The upper end of a 20 mm ball screw stands free inside a hollow rod. Please steady it, and leave something at the end that the nut meets before it can run off the screw.

Zero is the shoulder at the screw's tip. Above it is a spigot 11.96 mm across and 4 mm long, with an M6 thread in its end. The rod's steel bore is 28 mm. It slides past at up to 125 mm/s while the screw turns at up to 1,500 rpm. Air in the bore has to pass your piece as the rod moves. There are 25 mm free above zero. At the furthest overrun the nut's face stops 2 mm below zero.

Some grease gets there, but nobody can reach it for service. 300 a year.

At 1,500 rpm the rim rubs at about 2.2 m/s with little grease, so I choose acetal, which slides on steel without scoring it. The piece is turned from rod.

The outside is 27.6 mm, which leaves 0.2 mm all round: close enough to limit whip, loose enough not to drag. It is 9 mm high. A 12 mm bore through the lowest 4 mm fits the spigot. Above it a recess of 18.4 mm, 5 mm deep, takes an 18 mm washer and the head of an M6 screw. The washer seats on the spigot's end, so tightening does not crush the plastic.

Three 1.5 mm holes on a 23 mm circle add to the gap round the rim for air. The lower face overlaps the 20 mm screw by 3.8 mm all round and so stands in the nut's way.

The part in CadQuery (millimetres):

```python
"""Tip stop."""

import cadquery as cq

EDGE = 0.5  # lead-in chamfers
TIP_D = 12
TIP_L = 4
STOP_D, STOP_H, STOP_ROOM, STOP_VENT, STOP_VENT_PCD = 27.6, 9, 18.4, 1.5, 23

# stepped ring
piece = (
    cq.Workplane("XY")
    .circle(STOP_D / 2)
    .extrude(STOP_H)
    .faces(">Z")
    .workplane()
    .cboreHole(TIP_D, STOP_ROOM, STOP_H - TIP_L)
)

# both ends of the tip bore, both outer rims, then the mouth of the room
piece = piece.edges(cq.selectors.RadiusNthSelector(0)).chamfer(EDGE)
piece = piece.edges(cq.selectors.RadiusNthSelector(-1)).chamfer(EDGE)
piece = piece.faces(">Z").edges(cq.selectors.RadiusNthSelector(0)).chamfer(EDGE)

# vents
result = (
    piece.faces(">Z")
    .workplane(origin=(0, 0, STOP_H))
    .polarArray(STOP_VENT_PCD / 2, 0, 360, 3)
    .hole(STOP_VENT)
)
```
